A bundle of cables and air tubes, 26 mm thick, has to pass over a motor on a moving bridge. It is led through a conduit gland, and this part holds the gland.

- Datum: midway between two M4 threads, 30 mm apart, in the upright end face of a block. The face reaches 27 mm to each side and 7 mm up and down, but only 4 mm down over its rear 34 mm.
- Gland centre: 20 mm towards the front and 87 mm up, its axis square to the face. It then clears the motor.
- Gland: M32 thread, 12 mm long, with a 40 mm flange; its locknut is 6 mm thick and 38 mm across flats, and its boot reaches 108 mm along the axis.
- The bundle may be tugged with 50 N in any direction.
- The bridge accelerates hard, so low mass helps.
- Alcohol vapour and ink mist.
- One to a machine, 100 a year.

Everything lies in one plane, so a flat plate is enough: 5 mm aluminium 5052, laser-cut and left bare. The gland sets the upper limit on thickness, since its 12 mm thread must also pass a 6 mm nut. At 5 mm, 1 mm of thread shows.

The foot is 54 mm wide, as wide as the block's face, with two 4.5 mm holes. From there the outline leans forward to a head, 48 mm wide at the top, round the 32.5 mm gland hole. The locknut's corners reach 21.9 mm from the centre and the head at least 24 mm, so the nut seats fully.

The worst tug pulls at the boot's end, 139 mm from the screw line. It gives 50 x 139 = 6950 N mm there, where 45 mm of width is left between and beside the holes: 6950 / (45 x 5² / 6) = 37 MPa. Corners of 10 mm round the head and neck in outline only. The laser leaves sharp edges along both faces, so these are broken 0.5 mm all round before the plate goes in beside the cables.

The part in build123d (millimetres):

```python
"""Loom plate. The origin lies on the block's end face, 1 mm above the brief's datum; x points into the block, y to the rear and z up."""

from collections import namedtuple
from build123d import *

CLEAR = {3: 3.4, 4: 4.5, 5: 5.5, 6: 6.6}
Module = namedtuple("Module", "w length rail_h inner floor axis block_top saddle_top roof wing_top block_l saddle_l wing_x m row seats pegs end_screw pin lead cover_x cover_y sensor_x bumper")
WIDE = Module(w=54, length=500, rail_h=26, inner=35, floor=7, axis=20, block_top=28, saddle_top=35, roof=41, wing_top=45, block_l=60, saddle_l=50, wing_x=17, m=4, row=10,
              seats=(25, 115, 205, 295, 385, 475), pegs=(10, 150, 490), end_screw=(21, 6.5), pin=(22, 15), lead=10, cover_x=-10.5, cover_y=14, sensor_x=(25, 477), bumper=12)
LOOM_T = 8
LOOM_PLATE_T = 5
LOOM_PLATE_SCREW = 15
GLAND_AT = (-20, 86)
GLAND_D = 32
X = Vector(1, 0, 0)
Y = Vector(0, 1, 0)
Z = Vector(0, 0, 1)
CUT = Mode.SUBTRACT
STANDING = (Align.CENTER, Align.CENTER, Align.MIN)


def at(point, z=Z, x=None):
    return Location(Plane(origin=point, z_dir=z, x_dir=x))


def outline(plane, points):
    """A sketch through (u, v) or (u, v, corner radius)."""
    with BuildSketch(plane) as sketch:
        with BuildLine():
            Polyline(*[p[:2] for p in points], close=True)
        make_face()
        for p in points:
            if len(p) > 2 and p[2]:
                fillet(sketch.vertices().sort_by_distance((p[0], p[1], 0))[0], p[2])
    return sketch.sketch


def prism(axis, points, span, mode=Mode.ADD):
    """An outline in (y, z), (x, z) or (x, y), extruded over a span of X, Y or Z."""
    plane, way = {"X": (Plane.YZ.offset(span[0]), X), "Y": (Plane.XZ.offset(-span[0]), Y), "Z": (Plane.XY.offset(span[0]), Z)}[axis]
    extrude(outline(plane, points), amount=span[1] - span[0], dir=way, mode=mode)


def rod(d, points, way, length, mode=Mode.ADD):
    with Locations(*[at(p, way) for p in points]):
        Cylinder(d / 2, length, align=STANDING, mode=mode)


def drill(d, points, way, depth):
    rod(d, points, way, depth, CUT)


def on_x(x, points):
    return [(x, *p) for p in points]


def pair(p):
    return [(-p[0], p[1]), p]


(y, z), half = GLAND_AT, WIDE.w / 2
with BuildPart() as plate:
    prism("X", [(half, -LOOM_T, 2), (half, 20, 10), (y + 24, z + 24, 10), (y - 24, z + 24, 10), (y - 24, z - 24, 10), (-half, 20, 10), (-half, -LOOM_T, 2)], (-LOOM_PLATE_T, 0))
    drill(GLAND_D + 0.5, [(0, y, z)], -X, LOOM_PLATE_T)
    drill(CLEAR[4], on_x(0, pair((LOOM_PLATE_SCREW, -1))), -X, LOOM_PLATE_T)

result = plate.part
```
